A magnetic crawler drives each of its two axles through one intermediate gear. Design that gear.

- It meshes with a 26-tooth pinion at 44 mm centres and a 40-tooth axle gear at 51 mm, both module 1, 20 degrees. The three centres lie almost in line. The pinion is 12 mm wide, the axle gear 10.
- It turns on two ball bearings, 12 x 24 x 6 mm, set side by side on a fixed pin. Static rating 1,200 N each.
- The bearings' inner rings are held between two 15 mm shoulders, 12.1 mm apart.
- Load: 15 N m at the axle, with peaks of 22 N m if one axle has all the grip. About 8 rpm, both directions.
- Closed housing with grease, -10 to +50 °C.
- 120 a year.

The two centre distances fix the tooth count: 2 x 44 - 26 = 62, and 2 x 51 - 40 = 62 as well.

At the 22 N m peak the tooth force is 22 / 0.020 = 1,100 N. Over the axle gear's 10 mm that bends the tooth with about 1,100 / (10 x 0.42) = 260 MPa, which changes sign each turn, so I take 42CrMo4. The forces from both neighbours add on the pin, 2,200 N, or 1,100 N a bearing. That is just inside the rating, and at 8 rpm the static rating is the one that counts.

The gear is 12 mm wide, the width of both bearings. The load stands still while the gear turns, so the outer rings must be tight: the bore is 23.985 mm. Six 9 mm holes lighten the web and leave more than 4 mm of steel to the bore and to the tooth roots.

The blank is turned and bored in one chucking, so that the teeth, hobbed afterwards, run true to the bearings. Tooth thickness is reduced by 0.08 mm for backlash.

The part in CadQuery (millimetres):

```python
"""Idler."""

import math
import cadquery as cq

LEAD_IN = 0.5
RING_FIT = 0.015  # comes off the bore that a bearing is pressed into, N7
MODULE = 1
IDLER_TEETH = 62
BACKLASH = 0.08
AXLE_BEARING = (12, 24, 6, 15.8)
IDLER_W = 2 * AXLE_BEARING[2]
IDLER_HOLES = 6
IDLER_HOLE_D = 9
IDLER_HOLE_PCD = 42


def polar(r, angle):
    return r * math.cos(math.radians(angle)), r * math.sin(math.radians(angle))


def teeth_outline(teeth, module, angle, backlash):
    """Involute teeth with one tooth on +x; their tips run out past the blank."""
    pitch, pressure = module * teeth / 2, math.radians(angle)
    base, root, tip = pitch * math.cos(pressure), pitch - 1.25 * module, pitch + 1.1 * module
    involute = lambda a: math.tan(a) - a
    half = lambda r: math.degrees((math.pi * module / 2 - backlash) / (2 * pitch) + involute(pressure) - involute(math.acos(min(base / r, 1))))
    outline = cq.Workplane("XY")
    for k in range(teeth):
        mid = k * 360 / teeth
        up, down = ([polar(r, mid + side * half(r)) for r in (root, pitch, tip)] for side in (-1, 1))
        outline = outline.lineTo(*up[0]) if k else outline.moveTo(*up[0])
        outline = outline.threePointArc(up[1], up[2]).lineTo(*down[2]).threePointArc(down[1], down[0])
    return outline.close()


def gear_blank(teeth, width, bore):
    return (
        cq.Workplane("XY")
        .circle(MODULE * (teeth + 2) / 2)
        .extrude(width)
        .faces(">Z")
        .workplane()
        .hole(bore)
        .faces(">Z")
        .edges(cq.selectors.RadiusNthSelector(0))
        .chamfer(LEAD_IN)
    )


def make_idler():
    teeth = teeth_outline(IDLER_TEETH, MODULE, 20, BACKLASH).extrude(IDLER_W)
    return (
        gear_blank(IDLER_TEETH, IDLER_W, AXLE_BEARING[1] - RING_FIT)
        .intersect(teeth)
        .faces(">Z")
        .workplane(origin=(0, 0, IDLER_W))
        .polarArray(IDLER_HOLE_PCD / 2, 0, 360, IDLER_HOLES)
        .hole(IDLER_HOLE_D)
    )


result = make_idler()
```
